- Carries a robot's long traverse beam on a welded base.
- Datum: the riser's middle; x runs along the beam, negative toward its free end.
- Below: two 12 mm steel cheeks, outer faces at y ±88, from x −731 to 165. Cross webs 12 mm thick join them at x −330, −100 and 93.
- Above: the beam's two seats, 40 mm wide at y ±45, from x −730 to 165. M12 screws from below hold them at x −705, −455, −205 and 115.
- Screws with 24 mm heads at x ±144, y ±50, at the bottom of the base, must be reached from above before the beam goes on.
- The loaded beam tips over the free end with about 1.1 kN m.
- With the robot's arms run out over the mould, it also tips sideways, toward positive y, with about 0.9 kN m.
- 300 needed yearly, indoors.

One flat plate closes the base and gives the beam a single seat. It is S235, laser-cut and welded to the cheeks and webs.

It runs from x −735 to 172 and is 190 mm wide, so it stands 4 to 7 mm proud of the cheeks for the seams. Tipping over the nose lifts the far pair of screws, about 850 mm away, with 1,100 / 0.85 = 1.3 kN between them. Sideways is worse: 0.9 kN m over the seat's edge at y 65 pulls on the row of screws at y −45, 110 mm away, with 900 / 0.11 = 8.2 kN. Even if one screw took it all, 31 mm from the cheek and on some 60 mm of plate, the bending stress would be 8,200 × 31 / (60 × 12² / 6) = 177 MPa. S235 yields at 235 MPa, so a 12 mm plate holds.

Eight 13.5 mm holes take the beam's M12 screws. Four 25 mm holes let the lower screws' 24 mm heads and their key pass. The beam covers these holes later, so the base must be bolted down first.

The top is faced parallel to the base's foot after welding, and the holes are drilled then, so weld shrinkage does not shift them.

The part in build123d (millimetres):

```python
"""Base top."""

from collections import namedtuple
from build123d import *

X, Y, Z = Vector(1, 0, 0), Vector(0, 1, 0), Vector(0, 0, 1)
BOTH = (-1, 1)
CUT = Mode.SUBTRACT
Thread = namedtuple("Thread", "pitch clear sink head key")
M = {3: Thread(0.5, 3.4, 6.5, 5.5, 2.5), 4: Thread(0.7, 4.5, 8.5, 7, 3), 5: Thread(0.8, 5.5, 9.5, 8.5, 4), 6: Thread(1, 6.6, 11, 10, 5),
     8: Thread(1.25, 9, 15, 13, 6), 10: Thread(1.5, 11, 18, 16, 8), 12: Thread(1.75, 13.5, 20, 18, 10), 16: Thread(2, 17.5, 26, 24, 14),
     20: Thread(2.5, 22, 33, 30, 17)}
FLANGE_T = 12
BASE_BOLTS = [(144 * a, 50 * b) for a in BOTH for b in BOTH]  # outside the webs, where a key reaches them
BASE_TOP_X = (-735, 172)
BASE_TOP_W = 190
BEAM_BOLT_X, BEAM_BOLT_Y = (-705, -455, -205, 115), 45
BEAM_BOLTS = [(x, s * BEAM_BOLT_Y) for x in BEAM_BOLT_X for s in BOTH]


def about(size, middle=0):
    return middle - size / 2, middle + size / 2


def facing(points, way):
    return [Plane(origin=point, z_dir=way).location for point in points]


def boss(points, way, d, length, mode=Mode.ADD):
    with Locations(*facing(points, way)):
        Cylinder(d / 2, length, align=(Align.CENTER, Align.CENTER, Align.MIN), mode=mode)


def drill(points, way, d, depth):
    """Holes into a face that looks along way."""
    boss(points, -way, d, depth, CUT)


def clear(points, way, size, depth, sink=0):
    """Clearance holes, counterbored by sink."""
    drill(points, way, M[size].clear, depth)
    if sink:
        drill(points, way, M[size].sink, sink)


def outline(corners):
    """A sketch from corners (u, v) or (u, v, radius)."""
    if sum(a[0] * b[1] - a[1] * b[0] for a, b in zip(corners, corners[1:] + corners[:1])) < 0:
        corners = corners[::-1]
    with BuildSketch() as sketch:
        Polygon(*[corner[:2] for corner in corners], align=None)
        for u, v, radius in [corner for corner in corners if len(corner) == 3]:
            fillet(sketch.vertices().sort_by_distance((u, v, 0))[0], radius)
    return sketch.sketch


def oblong(u, v, radius=0):
    return [(a, b, radius)[:3 if radius else 2] for a, b in ((u[0], v[0]), (u[1], v[0]), (u[1], v[1]), (u[0], v[1]))]


def prism(axis, ends, shape, mode=Mode.ADD):
    """Extrudes corners or a sketch along an axis. The sketch's axes are y, z along "x"; x, z along "y"; x, y along "z"."""
    sketch, low = outline(shape) if isinstance(shape, list) else shape, min(ends)
    plane, way = {"x": (Plane.YZ.offset(low), X), "y": (Plane.XZ.offset(-low), Y), "z": (Plane.XY.offset(low), Z)}[axis]
    extrude(sketch.moved(plane.location), max(ends) - low, dir=way, mode=mode)


def level(places, z):
    return [(x, y, z) for x, y in places]


with BuildPart() as top:
    prism("z", (0, FLANGE_T), oblong(BASE_TOP_X, about(BASE_TOP_W), 5))
    clear(level(BEAM_BOLTS, 0), -Z, 12, FLANGE_T)
    drill(level(BASE_BOLTS, 0), -Z, 25, FLANGE_T)  # the foot's bolts and their driver pass here

result = top.part
```
